Six outlets in a bank share one earth conductor, which lies flat against the back of their mouldings. x is from the start of the bank, y from its centreline.

Earth contacts, with tails 4.6 (along x) × 0.7, come through at x/y 30/14.95, 61/9.95, 91/-9.95, 109/9.95, 146.5/-9.95 and 164.5/9.95. They are staked and soldered behind.

Keep 2.5 mm from live metal:
- a rail in the same plane, y ±3.15 from x 30 to 172.5, widened to y 9 between x 32.7 and 40.5
- contacts at the smaller outlets, whose nearest edges are 13.1 from the centreline and 2.8 above the plane

The earth lead is 12 AWG (3.3 mm²). Its latching receptacle takes a DIN 46244 tab, 6.3 × 0.8, that points away from the mouldings on the centreline. The tab has to pass between a board ending at x 187 and the end of the bank at x 192. 24,000 a year.

The live rail occupies the middle, so the earth rail goes round it. Two arms, 4.6 mm wide, follow the rows of contacts and join across the end at x 176, 3.5 mm past the live rail. The arms' inner edges are 4.5 mm from it. Their outer edges, at 12.25, keep 2.9 mm from the live contacts above. Near x 42 one arm steps outward by 5 mm to reach the first contact and clear the widened part.

The tab sets the thickness at 0.8 mm, so the whole rail is one piece of copper, made in a progressive die and tinned for soldering. The tab folds down at x 189.5 with a 0.8 mm inside radius. It has clipped corners and a 1.65 mm hole for the receptacle's latch.

The contact slots are 4.75 × 0.85. Beside them 3.0 mm² of copper remains, slightly less than the lead, and the soldered tail fills the gap.

The model, in CadQuery:

```python
"""Earth rail."""

import cadquery as cq

FACE_Z = 53.3
WALL = 1.5
C13_PINS = {"line": (2, 7, 180), "return": (2, -7, 180), "earth": (-2, 0, 0)}
C19_PINS = {"line": (-6.5, -4, 180), "return": (6.5, -4, 0), "earth": (0, 4, 0)}
WELL_DEPTH = {"C13": 18, "C19": 20}
ROW_Y = 8.2
OUTLETS = [("C19", 30, 9.2, 0), ("C13", 63, ROW_Y, 0), ("C13", 89, -ROW_Y, 180), ("C13", 111, ROW_Y, 0),
           ("C13", 144.5, -ROW_Y, 180), ("C13", 166.5, ROW_Y, 0)]
BACK_Z = FACE_Z - WELL_DEPTH["C19"] - WALL
STRIP = 0.7
LEAF_Y = 1.75
TAIL_W = 4.6
STAKE_SLOT = (TAIL_W + 0.15, STRIP + 0.15)
RAIL_T = 0.8
RAIL_R = 0.8
RETURN_W = 6.3
EARTH_W = 4.6
EARTH_Y = ROW_Y + LEAF_Y - EARTH_W / 2
EARTH_TAB_X, EARTH_TAB_Z, EARTH_CROSS, EARTH_JOG, EARTH_ENDS = 189.5, 19, 176, (42, 5), (25.5, 86.5)
DETENT_D = 1.65
DETENT_Z = 4
TAB_POINT = 1
RAIL_Z = BACK_Z - RAIL_T


def place_of(x, y, turn):
    return cq.Location(cq.Vector(x, y, 0), cq.Vector(0, 0, 1), turn)


def contacts(pole):
    """Where the contacts of one pole stand in a bank."""
    return [place_of(x, y, turn) * place_of(*(C19_PINS if kind == "C19" else C13_PINS)[pole])
            for kind, x, y, turn in OUTLETS]


STAKES = [(p * place_of(0, LEAF_Y, 0)).toTuple()[0][:2] for p in contacts("earth")]


def earth_outline():
    (jog, rise), (far, near), a, b, end = EARTH_JOG, EARTH_ENDS, EARTH_Y, EARTH_Y + EARTH_W, EARTH_CROSS + EARTH_W
    return [(far, a + rise), (jog, a + rise), (jog + rise, a), (EARTH_CROSS, a), (EARTH_CROSS, -a), (near, -a), (near, -b), (end, -b),
            (end, b), (jog + rise + 2, b), (jog + 2, b + rise), (far, b + rise)]


def folded_tab():
    """Sheet that is bent down at the end of the rail."""
    inner, outer = EARTH_TAB_X - RAIL_T / 2, EARTH_TAB_X + RAIL_T / 2
    outer_r = RAIL_R + RAIL_T
    return (
        cq.Workplane("XZ")
        .moveTo(EARTH_CROSS, BACK_Z)
        .lineTo(outer - outer_r, BACK_Z)
        .tangentArcPoint((outer, BACK_Z - outer_r), relative=False)
        .lineTo(outer, EARTH_TAB_Z)
        .lineTo(inner, EARTH_TAB_Z)
        .lineTo(inner, RAIL_Z - RAIL_R)
        .tangentArcPoint((inner - RAIL_R, RAIL_Z), relative=False)
        .lineTo(EARTH_CROSS, RAIL_Z)
        .close()
        .extrude(RETURN_W / 2, both=True)
        .edges("|X").edges("<Z").chamfer(TAB_POINT)
    )


detent = (
    cq.Workplane("YZ", origin=(EARTH_TAB_X + RAIL_T / 2, 0, EARTH_TAB_Z + DETENT_Z))
    .circle(DETENT_D / 2)
    .extrude(-RAIL_T)
)
stake_slots = (
    cq.Workplane("XY", origin=(0, 0, RAIL_Z))
    .pushPoints(STAKES)
    .rect(*STAKE_SLOT)
    .extrude(RAIL_T)
)

result = (
    cq.Workplane("XY", origin=(0, 0, RAIL_Z))
    .polyline(earth_outline())
    .close()
    .extrude(RAIL_T)
    .union(folded_tab())
    .cut(detent)
    .cut(stake_slots)
)
```
